Water must not follow a robot wheel's cable into its hollow axle. This piece closes the gap round the cable, 10,000 times a year. Depths are measured inward from the axle's end face.
- Cable: 7 mm, round, with a smooth sheath.
- Axle: an 11 mm bore to depth 13, then a cone narrowing to 9 mm at depth 23, then an 8 mm bore.
- A threaded nut presses from outside. Its shank ends at depth 10, its bore is 9 mm, and its head stands 4 mm out of the axle.
- The seal must withstand hosing and floor cleaners.
- The cable bends where it leaves the nut and must not chafe on its edge.

The nut can only push, so the piece is a cone: pushed along the axle's taper, it closes on the cable and on the wall together. Nitrile rubber suits oil and wash water, and a simple mould parting at the wide end forms it.

The cone is 0.3 mm larger in radius than its seat all the way. It stops 4 mm short of the taper's small end, because squeezed rubber needs somewhere to go: about 545 mm³ of rubber lies ahead of the nut, and the space round the cable up to the small end is about 600 mm³, thread grooves included. A cone that stopped only 2 mm short would put about 630 mm³ there, and the nut would stay about 0.5 mm off its seat or force rubber into the 8 mm bore. A short, nearly straight length behind the cone meets the nut's shank at depth 10.

From there a tail of 8.9 mm diameter runs out through the nut's 9 mm bore and 6 mm past its head. It keeps nearly 1 mm of rubber between sheath and steel where the cable bends. The whole plug is 29 mm long with a 7 mm bore.

The part in CadQuery (millimetres):

```python
"""Cable plug. The cone grips and seals; the tail guards the cable where it leaves the retainer.

The axle's end face is at z = -103, and +z runs into the axle.
"""

import cadquery as cq

BACK_BEARING = (17, 40, 12)  # a bearing on the axle: bore, outside diameter, width
BACK_BEARING_Z = -28
COLLAR_Z = BACK_BEARING_Z + BACK_BEARING[2]
SHEETS = 72
SHEET_T = 0.5
STACK_L = SHEETS * SHEET_T
STUB_Z = COLLAR_Z - STACK_L - 3
SHAFT_END = STUB_Z - 48
GLAND_THREAD = (12, 1, 11.5, 13)  # thread, pitch, tapped depth, drilled depth
TAPER = (9, 10)  # small end, length
CABLE_D = 7
PLUG_SQUEEZE = 0.3
PLUG_ROOM = 4  # left in the taper for the rubber to swell into
PLUG_TAIL = (8.9, 6)  # diameter, length beyond the retainer
RETAINER = (15.5, 4, 14, 10)  # head diameter and height, across flats, shank length; seven turns engage, as on a cable gland

GLAND_CORE_R = (GLAND_THREAD[0] - GLAND_THREAD[1]) / 2
TAPER_Z = SHAFT_END + GLAND_THREAD[3]
TAIL_Z = SHAFT_END - RETAINER[1] - PLUG_TAIL[1]
PLUG_TIP_Z = TAPER_Z + TAPER[1] - PLUG_ROOM

back, tail_r = SHAFT_END + RETAINER[3], PLUG_TAIL[0] / 2
tip_r = TAPER[0] / 2 + (GLAND_CORE_R - TAPER[0] / 2) * PLUG_ROOM / TAPER[1]
plug = (
    cq.Workplane("XZ")
    .polyline([
        (CABLE_D / 2, TAIL_Z),
        (tail_r - 0.2, TAIL_Z),
        (tail_r, back),
        (GLAND_CORE_R + PLUG_SQUEEZE + 0.05, back),
        (GLAND_CORE_R + PLUG_SQUEEZE, TAPER_Z),
        (tip_r + PLUG_SQUEEZE, PLUG_TIP_Z),
        (CABLE_D / 2, PLUG_TIP_Z),
    ])
    .close()
    .revolve(360, (0, 0, 0), (0, 1, 0))
)

result = plug
```
